- Job: a second barrier between a 230 V circuit board and the earthed steel floor below it, and a screen between live terminals and two holes in the side wall.
- Datum: the board's front left corner, at the floor's upper face. The board is 272 x 122 mm, its underside at z 6.8; solder joints reach down to 4.5.
- Standoffs 4.2 across rise from the floor at (7, 5), (124, 5), (240, 5), (10, 108), (64, 108), (104, 108), (157, 108), (218, 108) and (266, 70).
- A steel foot covers the floor from x 252 on, up to y 19. The board's corner there is cut away from x 246 on, up to y 9, and the nearest 230 V joint is at y 67.
- The wall's inner face is at x -10.7. The two 5 mm holes are at y 81.4 and 117, z 20.6. The live terminal starts at x 2, and its screw reaches z 24.
- It must stay put while the board is lowered.
- Test voltage 1,500 V; flame-retardant.
- 4,000 needed yearly.

One sheet can do both jobs if part of it turns up at the wall. I take 0.5 mm flame-retardant polycarbonate, which withstands several kilovolts at that thickness and can be folded hot. A steel-rule die cuts the outline and the holes in one stroke, and the flap is then folded over a form.

The sheet reaches 5 mm past the board at the right and rear, 4 mm at the left and 3 mm at the front, with a notch round the steel foot. The notch leaves a strip of the board uncovered, from y 9 to 20, but every 230 V joint is more than 40 mm away from it. Nine holes of 4.12 mm are pushed over the 4.2 mm standoffs, so they grip and no glue is needed.

The flap is 30 mm high, above the live screw at 24. It runs from y 66 to 122, past both wall holes, and stands about 4 mm off the wall. A straight probe through either hole meets plastic first. Its top corners are rounded to 3 mm.

The part in build123d (millimetres):

```python
"""Liner. The board's front left corner lies at (-204, 22) here, and z 0 is the floor's upper face."""

from build123d import *

CLINCH_HOLE = 4.2
COVE = 0.4
BAY_DEPTH = 27
BAY_FOOT = 14
POWER_BOARD, POWER_NOTCH = ((-204, 68), (22, 144)), (42, 31)
POWER_POSTS = [*[(x, 27) for x in (-197, -80, 36)], *[(x, 130) for x in (-194, -140, -100, -47, 14)], (62, 92)]
LINER, LINER_CORNER, LINER_HOLE = 0.5, 3, CLINCH_HOLE - 0.08  # pushed over the standoffs, and captive under the board
LINER_MARGIN, LINER_BEND, FLAP_Y, FLAP_HIGH = 5, 1, (88, 144), 30  # a flap stands between the live terminals and the two holes in the side wall
CUT = Mode.SUBTRACT
ON = (Align.CENTER, Align.CENTER, Align.MIN)


def rods(d, z, at=((0, 0),), mode=Mode.ADD):
    """Upright cylinders between two heights."""
    with Locations(*[(x, y, min(z)) for x, y in at]):
        Cylinder(d / 2, abs(z[1] - z[0]), align=ON, mode=mode)


def pull(sketch, span, plane=Plane.XY, taper=0, mode=Mode.ADD):
    """Extrudes a sketch between two values of the axis square to its plane; with taper, its walls lean in by that draft."""
    normal = Vector(*(abs(v) for v in plane.z_dir))
    start = Plane(normal * span[0], z_dir=normal * (span[1] - span[0]))
    prism = extrude(Pos(start.origin) * plane.location * sketch, abs(span[1] - span[0]), dir=start.z_dir, mode=Mode.PRIVATE if taper else mode)
    if taper:
        add([solid.draft(solid.faces().filter_by(start, reverse=True), start, taper) for solid in prism.solids()], mode=mode)


def outline(*points):
    with BuildSketch(mode=Mode.PRIVATE) as sketch:
        Polygon(*points, align=None)
    return sketch.sketch


def rounded(shape, radius=COVE):
    with BuildSketch(mode=Mode.PRIVATE) as sketch:
        add(shape)
        fillet(sketch.vertices(), radius)
    return sketch.sketch


def strip(points, thick, radius):
    """The section of a bent sheet whose middle runs through the points; radius is the inside one."""
    line = [Vector(*p) for p in points]
    ways = [(b - a).normalized() for a, b in zip(line, line[1:])]
    sides, corners = {1: [], -1: []}, []
    for point, before, after in zip(line, ways[:1] + ways, ways + ways[-1:]):
        mitre = Vector(0, 0, 1).cross(before + after) / (1 + before.dot(after))
        left = before.cross(after).Z
        for side, edge in sides.items():
            edge.append(point + mitre * (side * thick / 2))
            if abs(left) > 1e-6:
                corners.append((edge[-1], radius if side * left > 0 else radius + thick))
    with BuildSketch(mode=Mode.PRIVATE) as sketch:
        Polygon(*sides[-1], *sides[1][::-1], align=None)
        for corner, r in corners:
            fillet(sketch.vertices().sort_by_distance(corner)[0], r)
    return sketch.sketch


FLAP_X = POWER_BOARD[0][0] - LINER_MARGIN  # where the flap's bend begins


def liner_corners():
    (_, right), (front, back) = POWER_BOARD
    right, front, back, notch = right + LINER_MARGIN, front - LINER_CORNER, back + LINER_MARGIN, BAY_DEPTH + BAY_FOOT + 1
    return [(FLAP_X + LINER_BEND, front), (POWER_NOTCH[0], front), (POWER_NOTCH[0], notch), (right, notch), (right, back), (FLAP_X + LINER_BEND, back)]


wall, mid = FLAP_X - LINER_BEND - LINER / 2, LINER / 2
with BuildPart() as liner:
    pull(rounded(outline(*liner_corners()), LINER_CORNER), (0, LINER))
    pull(strip([(FLAP_X + LINER_MARGIN, mid), (wall, mid), (wall, FLAP_HIGH)], LINER, LINER_BEND), FLAP_Y, Plane.XZ)
    fillet(liner.edges().filter_by(Axis.X).group_by(Axis.Z)[-1], LINER_CORNER)
    rods(LINER_HOLE, (0, LINER), POWER_POSTS, CUT)

result = liner.part
```
